The rear cover of a robot's foot comes off whenever a dealer changes the battery, so it must slide straight back without disturbing anything above it. Positions are from the floor and the wheel axle.

- Below: a bumper with its top at 68 mm, 310 mm in radius. Inside: a round plate of 285 mm radius, up to 108 mm.
- Above: a display housing whose underside begins at 616 mm and falls 3.4 mm toward the back. On each flank, from the axle plane to 105 mm behind it, a fixed panel begins at 611.4 mm; its tongue hangs 9 mm down inside the cover, 0.7 mm clear of a 3 mm wall.
- In front: a matching cover ends at the axle plane, 298 mm in radius at the foot and 178 mm to each side at the waist.
- Four threaded M4 brackets stand at 122 mm height, 108 and 138 degrees round from straight ahead on both sides. Two M4 threads face back at 597 mm, 20 mm either side of the middle and 162 mm behind the axle.
- Switch, fuse and charging points need an opening of 196 × 56 mm, centred at 144 mm.
- 150 a year.

I form it from ABS with a 3 mm wall: the shell is large, its curves are gentle, and a vacuum former needs only one simple tool. The pull is straight back, the same way the cover comes off.

The foot follows the front cover's 298 mm radius, and the waist its 178 mm. The edge is trimmed 0.2 mm behind the axle plane, half of a 0.4 mm seam. The top stops at 611 mm, 1.6 mm below the housing's lowest underside but only 0.4 mm below the flank panels. It slides out freely as long as that edge is never trimmed high, so its height is toleranced +0/-0.5 mm.

Six 4.8 mm holes take M4 screws from outside. The four at the foot point at the centre from four directions, which a router from behind cannot do, so they are drilled in a jig. The service opening has 12 mm corners, which a router cuts easily and which don't start cracks.

The part in CadQuery (millimetres):

```python
"""Skirt rear."""

import math
import cadquery as cq

WALL = 3
DRAFT = 1.5  # on the flanks
FOOT_R = 298
ROUND = math.sqrt(0.5)
SKIRT_ROWS = (
    (20, FOOT_R, FOOT_R, FOOT_R, ROUND),
    (180, FOOT_R, FOOT_R, FOOT_R, ROUND),
    (200, 297, 296, 296, ROUND),
    (222, 290, 285, 288, 0.709),
    (250, 272, 261, 268, 0.716),
    (285, 248, 227, 241, 0.732),
    (320, 228, 194, 217, 0.754),
    (360, 210, 164, 196, 0.782),
    (400, 198, 144, 182, 0.816),
    (445, 188, 133, 172, 0.848),
    (495, 182, 127, 167, 0.875),
    (550, 179, 125, 165, 0.893),
    (605, 178, 125, 165, 0.9),
    (720, 178, 125, 165, 0.9),
)
REAR_FULLNESS = 1.12
SKIRT_Z = (70, 660)
BACK_Y = 105
SEAM = 0.4  # the skirt parts at its flanks
SERVICE_WINDOW = (0, 144, 196, 56, 12)
HOUSING_H = 822
HOUSING_Z = 1027
REAR_SKIRT_TOP = HOUSING_Z - HOUSING_H / 2 - 5  # a hairline seam on each flank lets the rear skirt slide out under the housing
BUMPER_R = 310
PLATE_R = 285
REAR_SCREW_ANGLES = (108, -108, 138, -138)
SHELL_SCREW_Z = 122
SIDES = (1, -1)  # left, right
SKIRT_TOP_SCREWS = [(s * 20, REAR_SKIRT_TOP - 14) for s in SIDES]


def tan(degrees):
    return math.tan(math.radians(degrees))


def opening(size, front, back):
    """A rounded rectangle (x, z, width, height, radius) run along y."""
    x, z, width, height, radius = size
    return (
        cq.Workplane("XY")
        .box(width, back - front, height)
        .edges("|Y")
        .fillet(radius)
        .translate((x, (front + back) / 2, z))
    )


def even(rows, step=20):
    """Rows at even heights, on curves that pass through the given ones and never overshoot them."""
    rates = [[(v - u) / (b[0] - a[0]) for u, v in zip(a, b)] for a, b in zip(rows, rows[1:])]
    slopes = [
        rates[0],
        *([2 * p * q / (p + q) if p * q > 0 else 0 for p, q in zip(a, b)] for a, b in zip(rates, rates[1:])),
        rates[-1],
    ]
    out = []
    for z in range(rows[0][0], rows[-1][0] + 1, step):
        k = max(i for i in range(len(rows) - 1) if rows[i][0] <= z)
        h = rows[k + 1][0] - rows[k][0]
        t = (z - rows[k][0]) / h
        out.append([
            (1 + 2 * t) * (1 - t) ** 2 * a + t * (1 - t) ** 2 * h * p + t * t * (3 - 2 * t) * b + t * t * (t - 1) * h * q
            for a, b, p, q in zip(rows[k], rows[k + 1], slopes[k], slopes[k + 1])
        ])
    return out


def girth(z, half, depth, full, run, spans=14):
    """Points at even steps round one half of the body: two conics, which run on straight past the axle."""
    weight, lean = (2 * full - 1) / (2 - 2 * full), tan(DRAFT) * min(1, 10 * (full - ROUND))
    a, b, c = cq.Vector(0, depth, z), cq.Vector(half - depth * lean, depth, z), cq.Vector(half, 0, z)
    fine = [
        (a * (1 - t) ** 2 + b * (2 * weight * t * (1 - t)) + c * (t * t)) * (1 / (1 + 2 * (weight - 1) * t * (1 - t)))
        for t in (k / 120 for k in range(121))
    ]
    fine.append(cq.Vector(half + run * tan(DRAFT), -run, z))
    way = [0]
    for p, q in zip(fine, fine[1:]):
        way.append(way[-1] + (q - p).Length)
    right = []
    for k in range(1, spans):
        s = way[-1] * k / spans
        i = max(j for j in range(len(way) - 1) if way[j] <= s)
        right.append(fine[i] + (fine[i + 1] - fine[i]) * ((s - way[i]) / (way[i + 1] - way[i])))
    right.append(fine[-1])
    return [*(cq.Vector(-p.x, p.y, p.z) for p in right[::-1]), a, *right]


def along(points, k):
    return points[min(k + 1, len(points) - 1)] - points[max(k - 1, 0)]


def hull(wall=0.0):
    """The solid under the rear skirt; with a wall, the room inside it."""
    rows = [(*r[:2], r[3], ROUND + REAR_FULLNESS * (r[4] - ROUND)) for r in SKIRT_ROWS]
    net = [girth(*row, 20) for row in even(rows)]
    sections = []
    for i, ring in enumerate(net):
        normals = [along(ring, k).cross(along([r[k] for r in net], i)).normalized() for k in range(len(ring))]
        points = [p + cq.Vector(n.x, n.y, 0) * (wall / (n.x**2 + n.y**2)) for p, n in zip(ring, normals)]
        sections.append(cq.Wire.assembleEdges([
            cq.Edge.makeSpline(points, parameters=[float(k) for k in range(len(points))]),
            cq.Edge.makeLine(points[-1], points[0]),
        ]))
    return cq.Workplane(obj=cq.Solid.makeLoft(sections))


limits = (
    cq.Workplane("XY")
    .box(700, 400 - SEAM / 2, REAR_SKIRT_TOP - SKIRT_Z[0], centered=(True, False, False))
    .translate((0, SEAM / 2, SKIRT_Z[0]))
)
top_holes = (
    cq.Workplane("XZ", origin=(0, FOOT_R, 0))
    .pushPoints(SKIRT_TOP_SCREWS)
    .circle(4.8 / 2)
    .extrude(FOOT_R - BACK_Y)
)
screw_hole = (
    cq.Workplane("XZ", origin=(0, -PLATE_R, SHELL_SCREW_Z))
    .circle(4.8 / 2)
    .extrude(BUMPER_R - PLATE_R)
)

shell = (
    hull()
    .intersect(limits)
    .cut(hull(WALL))
    .cut(opening(SERVICE_WINDOW, 200, BUMPER_R))
    .cut(top_holes)
)
for angle in REAR_SCREW_ANGLES:
    shell = shell.cut(screw_hole.rotate((0, 0, 0), (0, 0, 1), angle))

result = shell
```
